Where a flat lead leaves a servo's plastic case, it needs a strain relief. The datum is the outer face of the end wall, at the lead's centre.

- Lead: three round cores of 1.2 mm side by side, PVC insulated.
- Opening: 5.8 mm wide and 3.4 mm high, centred on the lead, in a wall 1.0 mm thick. It is a notch, open at the bottom until the case's cover closes it.
- Inside the wall: 7.4 mm of width, and 2.4 mm below the lead's centre. The circuit board begins 4 mm behind the outer face.
- A 10 N pull on the lead must not reach the soldered joints, and the lead must not be bent sharply over the wall's edge.
- Dry use, 0 to 40 °C.
- One per servo, 50,000 servos a year.

The closing cover can do the clamping, so the grommet is soft TPE and slightly too big for its opening. The neck is 6.1 × 3.7 mm in a 5.8 × 3.4 mm notch. The slot for the lead is 3.4 × 1.0 mm, against 3.6 × 1.2 mm of cores. Once the case is shut, the neck is squeezed onto the lead. Whether that holds 10 N is still to be tested.

Flanges 0.8 mm thick stand on both sides of the wall, 1.1 mm apart, and pass the pull to the case. They overlap the notch by 0.6 mm all round. That makes them 7.0 mm wide and 2.3 mm deep below the lead, which just fits the space inside.

Outside, a tapered sleeve 1.6 mm long spreads the bend beyond the wall. The mould parts through the lead's plane, and a side core forms the slot.

CAD program (build123d, mm):

```python
"""Grommet. Strain relief in the end wall; its origin lies on the wall's outer face"""

from build123d import *

BLEND_R = 0.3
CORE_D = 1.2
NOTCH_W, NOTCH_H, NECK_L, FLANGE, FLANGE_T, SLEEVE_L, SLEEVE_TAPER = 5.8, 3.4, 1.1, 0.6, 0.8, 1.6, 10
NECK_SQUEEZE, LEAD_SQUEEZE = 0.3, 0.2  # the closed case squeezes the grommet by a fifth, and so grips the lead

with BuildPart() as grommet:
    with BuildSketch(Plane.YZ):
        RectangleRounded(NOTCH_W + NECK_SQUEEZE, NOTCH_H + NECK_SQUEEZE, BLEND_R)
    extrude(amount=-NECK_L)
    for x in (0, -NECK_L - FLANGE_T):
        with BuildSketch(Plane.YZ.offset(x)):
            RectangleRounded(NOTCH_W + 2 * FLANGE, NOTCH_H + 2 * FLANGE, FLANGE + BLEND_R)
        extrude(amount=FLANGE_T)
    with BuildSketch(Plane.YZ.offset(FLANGE_T)):
        RectangleRounded(NOTCH_W, NOTCH_H, CORE_D)
    extrude(amount=SLEEVE_L, taper=SLEEVE_TAPER)
    with BuildSketch(Plane.YZ):
        SlotOverall(3 * CORE_D - LEAD_SQUEEZE, CORE_D - LEAD_SQUEEZE)
    extrude(amount=FLANGE_T + SLEEVE_L, both=True, mode=Mode.SUBTRACT)

result = grommet.part
```
